- Carries a gripper's fingertip, and stays upright while two parallel links swing it through 68°.
- Datum: inner link's pin, x = 0, z = 0, x away from the gripped part, z upward.
- Outer link's pin: x = 13.3, z = 22.5 mm. Both pins are 4 mm, fixed in forks with a 12 mm gap. Each fork is open for at least 9 mm round its pin. On the side away from the gripped part, the inner link's fork is open for 23 mm above the pin, measured along the link.
- Fingertip: a plate 25 mm wide and 4 mm thick, from z = -10 to -48 mm. Its back lies at x = -4.5 mm and has M3 threads through it at z = -23 and -37 mm. Nothing may stand out of its front.
- Force: 120 N outward, at worst at the plate's lower end. This puts about 640 N on each pin.
- Slow motion, workshop dust, no regular greasing.
- Need: 3,000 a year.

Two pins and a flat seat define the part, and all of them can be cut from one side and one edge. It is milled from 6061-T6 flat bar, then tumbled and anodised.

It is 11.7 mm thick, which leaves 0.3 mm in the forks. A 9 mm wide arm joins the pins. Bare holes would run on the fixed pins at 640 / (4 × 11.7) = 14 MPa. The pressure is low, but dust wears through the anodised film, and dry aluminium then galls on steel. Bare holes would thus miss the need to run without greasing. Both holes are therefore 5.5 mm H7, measured after anodising, and take PTFE-lined bushes 4 × 5.5 × 4 mm, one pressed in flush from each side. These bear 640 / (4 × 8) = 20 MPa with ease at slow motion, and leave a wall of 1.75 mm. Across the inner pin's hole the arm sees 120 × 48 / 122 = 47 MPa. A fitted bush may measure just 4.00 mm inside, so the links' designer is asked for pins to h8, which are never thicker than that; an m6 pin could bind.

Below, the arm becomes a shank 6 mm thick. Two countersunk M3 × 10 screws enter from its back and end flush with the plate's front. A screw may be 0.3 mm over its nominal length, so any tip that stands out must be filed flush once it is fitted. The upper screw hole is the weakest section. With the force at the plate's end it sees 120 × 25 / 42 = 71 MPa, even if the plate adds nothing.

The part in build123d (millimetres):

```python
"""Finger."""

from math import hypot
from types import SimpleNamespace
from build123d import *

class Sizes(SimpleNamespace):
    """A named set of sizes."""


CLEAR = {2: 2.4, 2.5: 2.9, 3: 3.4, 4: 4.5, 5: 5.5, 6: 6.6, 8: 9, 10: 11}
SINK = 2.24
OUTER_PIVOT = (24, -129)
INNER_PIVOT = (10.7, -151.5)
FORK = 12
PIVOT_BUSH = 5.5  # outside diameter
TIP_X = -4.5
TIP_END = -48
TIP_SCREWS = (-23, -37)
X = Vector(1, 0, 0)
Y = Vector(0, 1, 0)


def corners(points):
    """The corners of an outline; a third number chamfers that corner."""
    out = []
    for k, (r, z, *cut) in enumerate(points):
        for near in (points[k - 1], points[(k + 1) % len(points)]) if cut else ():
            far = hypot(near[0] - r, near[1] - z)
            out.append((r + (near[0] - r) * cut[0] / far, z + (near[1] - z) * cut[0] / far))
        if not cut:
            out.append((r, z))
    return out


def half_section(points):
    """The sketch of (radius, z) points, to revolve about z."""
    with BuildSketch(Plane.XZ) as sketch:
        Polygon(*corners(points), align=None)
    return sketch.sketch


def turned(points):
    with BuildPart() as part:
        revolve(half_section(points), Axis.Z)
    return part.part


def plain(at, along, d, depth, **more):
    return Sizes(**{**dict(at=Vector(at), along=Vector(along), d=d, depth=depth, pitch=0, ream=False, head=None, sink=0, blind=False), **more})


def bores(holes):
    """What the holes take away: threads at their major diameter, with the drill's run-out below."""
    cutters = []
    for h in holes:
        side = [(h.d / 2, -0.5)]
        if h.head:
            side = [(h.head[0] / 2, -0.5), (h.head[0] / 2, h.head[1]), (h.d / 2, h.head[1])]
        if h.sink:
            side = [(h.sink / 2 + 0.5, -0.5), (h.d / 2, (h.sink - h.d) / 2)]
        side.append((h.d / 2, h.depth))
        if h.blind:
            drill = (h.d - h.pitch - 0.3 * h.ream) / 2
            side += [(drill, h.depth)] * (drill < h.d / 2) + [(drill, h.depth + (2 * h.pitch or 0.6))]
        cutters.append(Plane(h.at, z_dir=h.along).location * turned([(0, -0.5), *side, (0, side[-1][1])]))
    return cutters


def bush_holes(width, places):
    """Each takes two PTFE-lined bushes, one pressed in from each side."""
    return [plain((x, width / 2, z), -Y, PIVOT_BUSH, width, ream=True) for x, z in places]


def knuckle():
    """From a finger's inner pin to its outer pin."""
    return (OUTER_PIVOT[0] - INNER_PIVOT[0], OUTER_PIVOT[1] - INNER_PIVOT[1])


def finger_holes():
    return bush_holes(FORK - 0.3, [(0, 0), knuckle()]) + [plain((TIP_X + 6, 0, z), -X, CLEAR[3], 6, sink=SINK * 3) for z in TIP_SCREWS]


with BuildPart() as finger:
    with BuildSketch(Plane.XZ):
        SlotCenterPoint(Vector(knuckle()) / 2, knuckle(), -2 * TIP_X)
        Polygon((TIP_X, 0), (TIP_X, TIP_END + 5), (TIP_X + 4, TIP_END + 5), (TIP_X + 6, TIP_END + 7), (TIP_X + 6, -12), (-TIP_X, 0), align=None)
    extrude(amount=FORK / 2 - 0.15, both=True)
    add(bores(finger_holes()), mode=Mode.SUBTRACT)

result = finger.part
```
